- One of two parallel links that keep a gripper's finger upright as it swings through 46°.
- Datum: its pivot on the palm. The finger's pivot is 57.1 mm away and parallel to it.
- The palm is 30 mm wide. On each side a fixed 5 mm pin stands out 4.5 mm; bronze bushes, 5 × 7 × 4 mm, run on these.
- The finger's root is 14 mm wide and brings its own bush for a 5 mm pin, which must not turn in the link.
- Load: up to 800 N of pull along the link, when only the finger's tip touches. A gripped part may also lean on it.
- Indoor use, some dust, no regular greasing.
- Two fingers per gripper: 1600 a year.

The link has to straddle a wide palm at one end and a narrow finger at the other. I make it an H seen from above: two arms 30.6 mm apart for the palm, a solid web in the middle, and a fork 14.6 mm wide for the finger. That leaves 0.3 mm a side at both. One piece keeps the two pivots parallel, where two separate bars could skew.

It is milled from 6061-T6, with 3 mm radii in the corners for the cutter. The arms are 4 mm thick, the length of the bushes, and 11.4 mm high with round ends. They are weakest beside the 7 mm bush holes: 800 N / (2 × 4.4 × 4 mm) = 23 MPa, low for this alloy.

At the finger's end the pin is pressed into the fork's prongs, each 6.2 mm thick, so wear stays in the finger's bush. Two 2.5 mm cross holes go through the sides.

CAD program (build123d, mm):

```python
"""Inner finger link. Built along x from its pivot on the palm."""

from math import hypot
from types import SimpleNamespace as Sizes
from build123d import *

PRESS = 0.01  # a side
PIN_LEAD_IN = 0.3
GRIP = Sizes(height=35, roof=5, room=29, edge=5, screws=(17.5, 27), head_seat=4, palm_screws=(23, 11), palm_dowel=(-28, 11), boss=12, boss_height=3,
             palm_half=15, slot=7.3, palm_top=79, palm_neck=19, bridge_half=12, palm_boss=11, pin=5, bush=7, stub=10, close=46.1)
LINK = (37.6, 43)  # both sides of the parallelogram, gripper open
FINGER = Sizes(opening=85, half=13.5, eye=6, tongue=7, seat=112, tip=146, width=22, blade=5, pad=1.5, foot=6, foot_end=63, screw_x=57, plate=2, hub=7.5,
               inner_bar=4, inner_web=(28, 38), inner_holes=(17, 25), inner_hole=2.5)
INNER_EYE = 5.7
DOWN = (Align.CENTER, Align.CENTER, Align.MAX)


def outline(points, plane=Plane.XZ):
    """A closed sketch through points; on XZ it is the half section (r, z) of a turned piece."""
    area = sum(a[0] * b[1] - a[1] * b[0] for a, b in zip(points, [*points[1:], points[0]]))
    with BuildSketch(plane) as sketch:
        Polygon(*(points if area > 0 else points[::-1]), align=None)
    return sketch.sketch


def facing(at, out):
    """The mouth of a hole, or the seat of a screw: z points out of the metal."""
    return Location(Plane(at, z_dir=out))


def bore(d, depth):
    Cylinder(d / 2, depth, align=DOWN, mode=Mode.SUBTRACT)


def lead_in(d):
    Cone(d / 2 - 0.1, d / 2 + PIN_LEAD_IN, PIN_LEAD_IN + 0.1, align=DOWN, mode=Mode.SUBTRACT)


def seat(d, depth):
    """A reamed through hole for a pin or bush."""
    bore(d, depth)
    lead_in(d)


def across(points, y):
    return [facing((x, y, z), (0, 1, 0)) for x, z in points]


def inner_link_holes(y):
    return across([(x, 0) for x in FINGER.inner_holes], y)


length, (near, far), inside = hypot(*LINK), FINGER.inner_web, GRIP.palm_half + 0.3
outside, eye = inside + FINGER.inner_bar, INNER_EYE + 0.3
half = [(near, 0), (near, inside), (-eye, inside), (-eye, outside), (near + 3, outside), (far + 2, FINGER.half), (length + eye, FINGER.half), (length + eye, GRIP.slot), (far, GRIP.slot), (far, 0)]
with BuildPart() as link:
    with BuildSketch() as plan:
        add(outline(half[1:-1] + [(x, -y) for x, y in half[-2:0:-1]], Plane.XY))
        fillet([v for v in plan.vertices() if v.X in (near, far, far + 2)], 3)
    extrude(amount=eye, both=True)
    with BuildSketch(Plane.XZ):
        SlotCenterPoint((length / 2, 0), (length, 0), 2 * INNER_EYE)
    extrude(amount=outside, both=True, mode=Mode.INTERSECT)
    with Locations(*(facing((0, side * outside, 0), (0, side, 0)) for side in (-1, 1))):
        seat(GRIP.bush, outside)
    with Locations(*inner_link_holes(outside)):
        bore(FINGER.inner_hole, 2 * outside)
    with Locations(*across([(length, 0)], FINGER.half)):
        seat(GRIP.pin - 2 * PRESS, 2 * FINGER.half)

result = link.part
```
